This gear drives a long shaft that grows and shrinks with temperature, so the shaft has to slide in it. Datum is the motor-side face of the gear's ball bearing; positions run forward from there, in mm.

- Bearing: 35 × 55 × 10, from 0 to 10, outer ring fixed. Its retaining clip, from 10 to 12, reaches in to 43 diameter.
- A nut M35×1.5 clamps the inner ring from behind, with 10 mm of thread.
- Shaft: 22 diameter, with a spline of 25 teeth, module 1, tip 27, between 5 and 29.
- Pinion: 30 teeth, module 1.5, 20°, axis 90 away, teeth from 19 to 33. Ratio 3:1.
- Housing: wall at 16, radius 73. Another gear starts at 36. Its pinion starts at 35, its axis also 90 away and its tips at radius 24.

Peak torque 24 N m, reversing, 1,330 rpm, greased. Hardened teeth cannot be ground here. 400 a year.

One piece does four jobs here: gear, bearing journal, nut thread and sliding spline. It is turned from tempered 42CrMo4, its journal ground and its teeth hobbed last, so no hardening distorts it.

The 90 teeth are 12 mm wide, from 20 to 32, which leaves 4 mm to the wall behind and to the next gear in front, and 3 mm to that gear's pinion, whose tips overlap these by 3 mm. At 24 N m the flanks see about 445 MPa, which tempered steel bears.

Behind the teeth a 41 mm collar forms the bearing's shoulder and still passes inside the clip. The journal is pressed 0.01 mm tight. A relief groove ends the thread just under the bearing, so the nut can pull right up to the inner ring.

The broached spline runs the full 42 mm with 0.03 mm of play at the flanks, so the shaft slides freely. It leaves 4 mm of wall under the bearing and 2.8 mm at the groove.

The model, in CadQuery:

```python
"""J5 wheel."""

import math
import cadquery as cq

TIGHT = 0.01
SHORT = 0.5
BEARINGS = {"6816": (80, 100, 10), "6011": (55, 90, 18), "6907": (35, 55, 10), "6305": (25, 62, 17), "6811": (55, 72, 9), "6900": (10, 22, 6), "6800": (10, 19, 5), "R1212": (12.7, 19.05, 3.97)}


def polar(r, angle, u=0, v=0):
    return u + r * math.cos(math.radians(angle)), v + r * math.sin(math.radians(angle))


def spur(sketch, gear):
    """Involute teeth of 20 degrees, one of them on +x."""
    m, count = gear
    pitch_r = m * count / 2
    base, root, tip = pitch_r * math.cos(math.radians(20)), pitch_r - 1.25 * m, pitch_r + m
    low = max(base + 0.02 * m, pitch_r - m)

    def half(r):
        rolled = lambda radius: math.tan(math.acos(base / radius)) - math.acos(base / radius)
        return math.degrees((math.pi * m - 2 * BACKLASH * m) / 4 / pitch_r + rolled(pitch_r) - rolled(r))

    foot = half(low) + math.degrees((0.12 + 3 / count) * m / root)
    sketch = sketch.moveTo(*polar(root, -foot))
    for k in range(count):
        a, b = 360 * k / count, 360 * (k + 1) / count
        flank = lambda side: [polar(r, a + side * half(r)) for r in (low, pitch_r, tip)]
        up, down = flank(-1), flank(1)[::-1]
        sketch = sketch.lineTo(*up[0]).threePointArc(up[1], up[2])
        sketch = sketch.lineTo(*down[0]).threePointArc(down[1], down[2])
        sketch = sketch.lineTo(*polar(root, a + foot)).lineTo(*polar(root, b - foot))
    return sketch.close()


def tooth_gaps(gear, z0, z1):
    """What to cut from a turned blank to leave its teeth between z0 and z1."""
    m, count = gear
    rim = cq.Workplane("XY", origin=(0, 0, z0 - 0.5)).circle(m * (count / 2 + 2))
    return spur(rim, gear).extrude(z1 - z0 + 1)


def tip_r(gear):
    m, count = gear
    return m * (count / 2 + 1)


BACKLASH = 0.03  # of the module, off each tooth
WRIST_WHEEL = (1.5, 90)  # module, teeth
SPLINE = (1, 25)
J5_WHEEL_X = 146
WHEEL_W = 12
J5_BEARING_X = 126
NUT_THREAD = (35, 1.5, 10)
NUT_D = 41
RELIEF_W = 3
SPLINE_BORE = 23.2


def eased(outside, bore, by=0.5):
    """Breaks the edges at both ends of a turned piece, on its outside and in its bore."""
    def ends(points, side):
        (r0, z0), (r1, z1) = points[0], points[-1]
        return [(r0 - side * by, z0), (r0, z0 + by), *points[1:-1], (r1, z1 - by), (r1 - side * by, z1)]
    return ends(outside, 1), ends(bore, -1)


def lathe(outside, bore):
    return cq.Workplane("XZ").polyline([*outside, *bore[::-1]]).close().revolve(360, (0, 0, 0), (0, 1, 0))


def steps(*stages, start=0):
    """(r, z) of a row of (diameter, z at its end)."""
    levels = [start, *[z for d, z in stages]]
    return [(d / 2, z) for (d, end), begin in zip(stages, levels) for z in (begin, end)]


J5_HUB = J5_WHEEL_X - J5_BEARING_X
J5_SPAN, J5_RELIEF = (-NUT_THREAD[2], J5_HUB + WHEEL_W), (NUT_THREAD[0] - 2.3, SHORT)  # the thread's relief ends under the bearing
J5_BLANK = eased(steps((NUT_THREAD[0], J5_RELIEF[1]), (BEARINGS["6907"][0] + TIGHT, BEARINGS["6907"][2]), (41, J5_HUB), (2 * tip_r(WRIST_WHEEL), J5_SPAN[1]), start=J5_SPAN[0]), steps((SPLINE_BORE, J5_SPAN[1]), start=J5_SPAN[0]), 0.8)
SPLINE_GAP = [(tip_r(SPLINE) - 2, -1.08), (tip_r(SPLINE) + 0.03, -0.47), (tip_r(SPLINE) + 0.03, 0.47), (tip_r(SPLINE) - 2, 1.08)]  # straight flanks, about 0.015 off the shaft's teeth on each side
SPLINE_HOLE = [polar(v, turn + 90, *polar(u, turn)) for turn in (360 * k / SPLINE[1] for k in range(SPLINE[1])) for u, v in SPLINE_GAP]

relief = (
    cq.Workplane("XY", origin=(0, 0, J5_RELIEF[1] - RELIEF_W))
    .circle(NUT_D / 2)
    .circle(J5_RELIEF[0] / 2)
    .extrude(RELIEF_W)
)
spline = (
    cq.Workplane("XY", origin=(0, 0, J5_SPAN[0]))
    .polyline(SPLINE_HOLE)
    .close()
    .extrude(J5_SPAN[1] - J5_SPAN[0])
)
wheel = (
    lathe(*J5_BLANK)
    .cut(tooth_gaps(WRIST_WHEEL, J5_HUB, J5_SPAN[1]))
    .cut(relief)
    .cut(spline)
)

result = wheel
```
